A push rod drives a robot's forearm through a pin joint in the forearm's forked tail. This is the joint's shaft. 300 a year.

Datum: the rod's middle plane; right is positive.

- Fork: cheeks from 35 to 96 mm on both sides, bored 55 mm. The right cheek has four M6 threads on a 74 mm circle.
- Rod: two 32008 taper bearings, 40 mm bore, between 2 and 21 mm each side. A seal with a 50 mm lip runs at 22 to 30 mm on the right.
- A sleeve, 55 mm outside, fills the left cheek, bears on the left bearing and slides over the shaft's end. An M10 screw draws it up solid on a shim between the shaft's end and the sleeve's floor, which lies at -77 mm. The shim, nominally 1 mm, is picked at assembly to set the preload.
- The shaft must go in from the right, by hand.
- Load: 52 kN across the shaft at peak, swinging, with dust outside.

Entry from one side sets the order of diameters. From the right they fall from a 92 mm flange through 55 in the cheek and 50 under the seal to 40 in the bearings. The left half of the 40 mm seat is 0.02 mm smaller, so the sleeve can push that bearing along it for preload.

Each cheek takes 26 kN. Reckoned from the middle of its bore to the middle of the bearing, the lever is 54 mm: 26,000 × 54 / 6,280 = 224 MPa. That calls for heat-treated 42CrMo4, turned with all seats in one chucking so that they run true.

The corner at 21 mm, where the 40 mm seat meets the 50 mm step, has a radius of 0.8 mm. The peak load bends the shaft there with 26,000 × 44.5 / 6,280 = 184 MPa, and a sharp corner would raise that about threefold, enough to start a crack as the load swings. The bearing's own 1 mm corner clears the radius.

Four countersunk M6 hold the 8 mm flange, and an M10 thread in the far end takes the preload screw. The shaft is zinc-plated, with the seats masked.

The model, in OpenSCAD:

```openscad
// Tail shaft.

$fn = 192;

eps = 0.01;

CLEAR = 6.6;  // M6
SUNK = 2.24;  // ISO 10642 head, in diameters
PITCH = 1.5;  // M10

// 32008
CRANK_BEARING_BORE = 40;
CRANK_BEARING_WIDTH = 19;

EYE_LONG = 60;
EYE_RIB = 4;
LUG_GAP = 5;
LUG_Z = -EYE_LONG / 2 - LUG_GAP;
PUSH_CONE_Z = EYE_RIB / 2 + CRANK_BEARING_WIDTH;
PUSH_FILLET = 0.8;  // where the bearing's seat meets the step; the cone's own corner is 1
TAIL_IN = -LUG_Z;
TAIL_OUT = 96;
TAIL_SCREWS = 74;  // pitch circle diameter
CONE_SLIDE = 0.02;
TAIL_FLANGE = TAIL_OUT + 8;
TAIL_END = -76;

edge = 0.8;  // chamfer of every outer corner
ramp = 2;    // length of the ramp at a change of fit

seat_r = CRANK_BEARING_BORE / 2;
slide_r = seat_r - CONE_SLIDE / 2;
step_r = 50 / 2;
body_r = 54.98 / 2;
flange_r = 92 / 2;

// Half section, as (radius, z)
module section() {
    polygon([
        [0, TAIL_END],
        [slide_r - edge, TAIL_END],
        [slide_r, TAIL_END + edge],
        [slide_r, 0],
        [seat_r, ramp],
        for (a = [180 : -5 : 90])
            [seat_r + PUSH_FILLET + PUSH_FILLET * cos(a),
             PUSH_CONE_Z - PUSH_FILLET + PUSH_FILLET * sin(a)],
        [step_r - edge, PUSH_CONE_Z],
        [step_r, PUSH_CONE_Z + edge],
        [step_r, TAIL_IN],
        [body_r - edge, TAIL_IN],
        [body_r, TAIL_IN + edge],
        [body_r, TAIL_OUT],
        [flange_r - edge, TAIL_OUT],
        [flange_r, TAIL_OUT + edge],
        [flange_r, TAIL_FLANGE - edge],
        [flange_r - edge, TAIL_FLANGE],
        [0, TAIL_FLANGE]
    ]);
}

// Countersunk through hole, its mouth at z = 0, going down
module passing(d, depth, mouth) {
    sink = (mouth - d) / 2;
    translate([0, 0, -depth - eps])
        cylinder(d = d, h = depth + 2 * eps);
    translate([0, 0, -sink])
        cylinder(r1 = d / 2, r2 = mouth / 2 + eps, h = sink + eps);
}

// Blind tapped hole, its mouth at z = 0, going up
module tapped(m, pitch, depth) {
    translate([0, 0, -eps]) {
        cylinder(d = m, h = depth + eps);
        cylinder(d = m - pitch, h = depth + 2.5 * pitch + eps);
    }
}

difference() {
    rotate_extrude() section();

    for (k = [0 : 3])
        rotate([0, 0, 45 + 90 * k])
            translate([TAIL_SCREWS / 2, 0, TAIL_FLANGE])
                passing(CLEAR, TAIL_FLANGE - TAIL_OUT, SUNK * 6);

    translate([0, 0, TAIL_END])
        tapped(10, PITCH, 21);
}
```
